This is the outboard half of a small wheel-drive gearbox; an inboard half closes it. Datum: output axis, x toward the motor, z outward from the joint plane.

- Output shaft, 5.4 mm: its gear's face is at z = 7.7. The bore sees up to 30 N radially in short, slow spells; top speed is 125 rpm.
- Steel gear pin, 2 mm, at x = 11.25, ending at z = 10.2.
- Gears inside: up to 18.8 mm across on the shaft and 14.7 mm on the pin.
- Inboard half: four pegs, 1.6 mm across and 2 mm long, at x = -8.4, 8.5 mm to each side of the axis, and at x = 23.8, 9 mm to each side. Two 2 x 14 mm tapping screws with 3.8 mm heads hold it at x = 22.7, 5 mm to each side.
- Motor: 20.1 mm across, 15.1 mm over flats, front face at x = 26, with a 6.15 x 1.7 mm boss that must centre it. A soft strap pulls it home from a catch at x = 32.
- Mounting plate, 2 mm thick, on the outer face at z = 9.3. It has a 4.4 mm locating hole at x = 11.25 and M3 screws at x = 20.3, 17.5 mm apart.
- Room: 11.7 mm above and below the axis.
- Grease must stay in. 120,000 a year.

One moulding can hold bearing, pin socket and motor seat in true relation, so the shell is injection moulded in ABS, which shrinks little and evenly. It parts at the open joint face, and the walls are 1.2 mm, or 1.0 mm in the neck round the motor, with 0.6° of draft.

The shaft runs directly in a 5.62 mm bore inside an 8.2 mm boss. About 1.2 mm of the bore is parallel, so the pressure is 30 / (5.4 x 1.2) = 4.6 MPa. A slow greased journal can bear that in short spells, but wear needs a test.

The pin ends beyond the outer face. A 4.2 mm nub covers its socket there, and the same nub enters the mounting plate's hole and locates the gearbox.

The height is 22.6 mm, which leaves room round the largest gear. A flat inside this half of the neck stops the motor turning, while half of a 6.25 mm bore, with a lead-in, centres its boss. A hook with a square face and a ramp catches the strap. Sunk holes take two screws for the other half, and four small holes take its pegs. A drilled ear stands at the end away from the motor.

The part in build123d (millimetres):

```python
"""Gearbox shell. The outboard half, with the nub over the gear pin, the ear and the screw heads."""

from math import radians, tan
from build123d import *

M3_CLEAR = 3.2  # ISO 273 fine
MODULE = 0.5
SECOND_PINION, OUTPUT_WHEEL = (13, 0.25, 0.95, 1.25), (32, -0.25, 1, 1.25)
PIN_X = MODULE * (SECOND_PINION[0] + OUTPUT_WHEEL[0]) / 2
PIN_D = 2
PIN_Z = -10.2
PIN_SOCKET_D = PIN_D + 0.05
STACK_Z0 = -7.7
END_PLAY = 0.1
SHAFT_D = 5.4
JOURNAL_D = SHAFT_D + 0.22
BOX_X0, BOX_X1, BOX_H, BOX_W = -11.2, 26, 22.6, 18.6
BOX_WALL, BOX_R, BOX_EDGE_R, DRAFT = 1.2, 4, 0.5, 0.6
NECK_X1, NECK_D, NECK_W = 37, 22.3, 17.3
MOUNT_X, MOUNT_PITCH, MOUNT_D = 20.3, 17.5, M3_CLEAR  # TT gearmotor mounting holes
BOSS_R = 2.5
SHELL_SCREW = (22.7, 5)
SHELL_SCREW_D = 2
SHELL_CLEAR_D = 2.2
SHELL_SINK_D = 4
SHELL_SINK = 1.9
PEGS = [(-8.4, 8.5), (23.8, 9)]
PEG_D = 1.6
JOURNAL_BOSS_D, PIN_BOSS_D = 8.2, 4.4
NUB_D, NUB_H = 4.2, 1.7
EAR_L, EAR_W, EAR_T, EAR_HOLE_D = 5, 5, 2.5, 2.8
HOOK_X, HOOK_L, HOOK_W, HOOK_H = 32, 3, 4.4, 1.4
MOTOR_D = 20.1
MOTOR_FLATS = 15.1
MOTOR_L = 25
MOTOR_BOSS_D = 6.15
MOTOR_BOSS_L = 1.7
MOTOR_PLAY, BOSS_PLAY, BOSS_LEAD_IN = 0.2, 0.1, 0.4  # the boss centres the motor, the neck keeps it from turning
BOTTOM = (Align.CENTER, Align.CENTER, Align.MIN)


def both(points):
    """Points and their mirror images across the centre line."""
    return [(x, s * y) for x, y in points for s in ((1, -1) if y else (1,))]


def two_flats(d, flats):
    with BuildSketch() as section:
        Circle(d / 2)
        Rectangle(d + 1, flats, mode=Mode.INTERSECT)
    return section.sketch


def box_plan(inset):
    with BuildSketch() as plan:
        with Locations(((BOX_X0 + BOX_X1) / 2, 0)):
            Rectangle(BOX_X1 - BOX_X0 - 2 * inset, BOX_H - 2 * inset)
        fillet(plan.vertices().group_by(Axis.X)[0], BOX_R - inset)
    return plan.sketch


def gear_room():
    """Plan of the room inside, less the blocks that carry screws and pegs."""
    sx, sy = SHELL_SCREW
    with BuildSketch() as room:
        add(box_plan(BOX_WALL))
        with Locations(both(PEGS[:1])):
            Circle(PEG_D / 2 + BOX_WALL, mode=Mode.SUBTRACT)
        for s in (1, -1):
            with Locations((PEGS[0][0] - BOSS_R, s * (PEGS[0][1] + BOSS_R))):
                Rectangle(2 * BOSS_R, 2 * BOSS_R, mode=Mode.SUBTRACT)
            for x, y, r in ((MOUNT_X, MOUNT_PITCH / 2, BOSS_R), (sx, sy, SHELL_SCREW_D)):
                with Locations((x - r + BOX_H / 2, s * (y - r + BOX_H / 2))):
                    RectangleRounded(BOX_H, BOX_H, r, mode=Mode.SUBTRACT)
    return room.sketch


def cored_hole(d, z0, z1):
    """A hole along Z that is d across at z1 and widens toward z0 by the draft."""
    with BuildPart() as pin:
        with Locations(Plane((0, 0, z0), z_dir=(0, 0, z1 - z0))):
            Cone(d / 2 + abs(z1 - z0) * tan(radians(DRAFT)), d / 2, abs(z1 - z0), align=BOTTOM)
    return pin.part


def shell_half(thrust_z, pin_thrust_z):
    """What shell and cover share: open at z = 0, the outside toward +Z, the two bosses down to their thrust faces."""
    top, floor = BOX_W / 2, BOX_W / 2 - BOX_WALL
    lean, boss_r = tan(radians(DRAFT)) * MOTOR_FLATS / 2, (MOTOR_BOSS_D + BOSS_PLAY) / 2
    with BuildPart() as neck:
        with BuildSketch(Plane.YZ.offset(BOX_X1 - 1)):
            Circle(NECK_D / 2)
        extrude(amount=NECK_X1)
        with BuildSketch():
            Rectangle(2 * NECK_X1, 2 * NECK_D)
        extrude(amount=NECK_W / 2, taper=DRAFT, mode=Mode.INTERSECT)
    with BuildPart() as seat:
        extrude(Plane.YZ.offset(BOX_X1 - 1) * two_flats(MOTOR_D + MOTOR_PLAY, MOTOR_FLATS + MOTOR_PLAY), amount=MOTOR_L)
        with BuildSketch():
            with Locations((BOX_X1 - lean + MOTOR_L, 0)):
                Rectangle(2 * MOTOR_L, 2 * MOTOR_D)
        extrude(amount=top, taper=DRAFT, mode=Mode.INTERSECT)
    with BuildPart() as half:
        extrude(box_plan(0), amount=top, taper=DRAFT)
        fillet(half.faces().sort_by(Axis.Z)[-1].edges(), BOX_EDGE_R)
        add(neck.part)
        extrude(gear_room(), amount=floor, taper=DRAFT, mode=Mode.SUBTRACT)
        add(seat.part, mode=Mode.SUBTRACT)
        with Locations(Plane.YZ.offset(BOX_X1)):  # the bore that centres the motor, and its lead-in
            Cylinder(boss_r, 2 * MOTOR_BOSS_L, mode=Mode.SUBTRACT)
            Cone(boss_r, boss_r + 2 * BOSS_LEAD_IN, 2 * BOSS_LEAD_IN, mode=Mode.SUBTRACT)
        for x, d, z in ((0, JOURNAL_BOSS_D, thrust_z), (PIN_X, PIN_BOSS_D, pin_thrust_z)):
            with Locations((x, 0, z)):
                Cone(d / 2 - 0.05, d / 2, floor - z, align=BOTTOM)
        Cylinder(JOURNAL_D / 2, top, align=BOTTOM, mode=Mode.SUBTRACT)
        add(cored_hole(JOURNAL_D, 0, floor), mode=Mode.SUBTRACT)
        with Locations((0, 0, thrust_z)):
            Cone(JOURNAL_D / 2 + 0.3, JOURNAL_D / 2 - 0.1, 0.4, align=BOTTOM, mode=Mode.SUBTRACT)
        with Locations(both([(MOUNT_X, MOUNT_PITCH / 2)])):
            Cylinder(MOUNT_D / 2, top, align=BOTTOM, mode=Mode.SUBTRACT)
            add(cored_hole(MOUNT_D, 0, floor), mode=Mode.SUBTRACT)
        # strap hook: a square catch and a ramp
        with BuildSketch(Plane.XZ):
            with Locations((HOOK_X, NECK_W / 2)):
                Polygon((0, 0), (HOOK_L, 0), (0.8, HOOK_H), (0, HOOK_H), align=None)
        extrude(amount=HOOK_W / 2, both=True)
    return half.part


top, thrust = BOX_W / 2, -STACK_Z0 + END_PLAY
pad = top - SHELL_SINK - BOX_WALL
with BuildPart() as shell:
    add(shell_half(thrust, thrust))
    with Locations((PIN_X, 0, top)):
        Cone(NUB_D / 2, NUB_D / 2 - 0.1, NUB_H, align=BOTTOM)
    with Locations((PIN_X, 0, thrust)):
        Cylinder(PIN_SOCKET_D / 2, -PIN_Z - thrust, align=BOTTOM, mode=Mode.SUBTRACT)
        Cone(PIN_D / 2 + 0.3, PIN_D / 2, 0.3, align=BOTTOM, mode=Mode.SUBTRACT)
    with BuildSketch():
        with Locations((BOX_X0 - EAR_L / 2 + 0.5, 0)):
            RectangleRounded(EAR_L + 1, EAR_W, 0.5)
        with Locations((BOX_X0 - EAR_L / 2, 0)):
            Circle(EAR_HOLE_D / 2, mode=Mode.SUBTRACT)
    extrude(amount=EAR_T)
    with Locations([(x, y, pad) for x, y in both([SHELL_SCREW])]):
        Cylinder(SHELL_SINK_D / 2 + 0.8, top - BOX_WALL - pad, align=BOTTOM)
    with Locations(both([SHELL_SCREW])):
        add(cored_hole(SHELL_CLEAR_D, 0, top - SHELL_SINK), mode=Mode.SUBTRACT)
        add(cored_hole(SHELL_SINK_D, top, top - SHELL_SINK), mode=Mode.SUBTRACT)
    with Locations(both(PEGS)):
        add(cored_hole(PEG_D, 0, top - BOX_WALL), mode=Mode.SUBTRACT)

result = shell.part
```
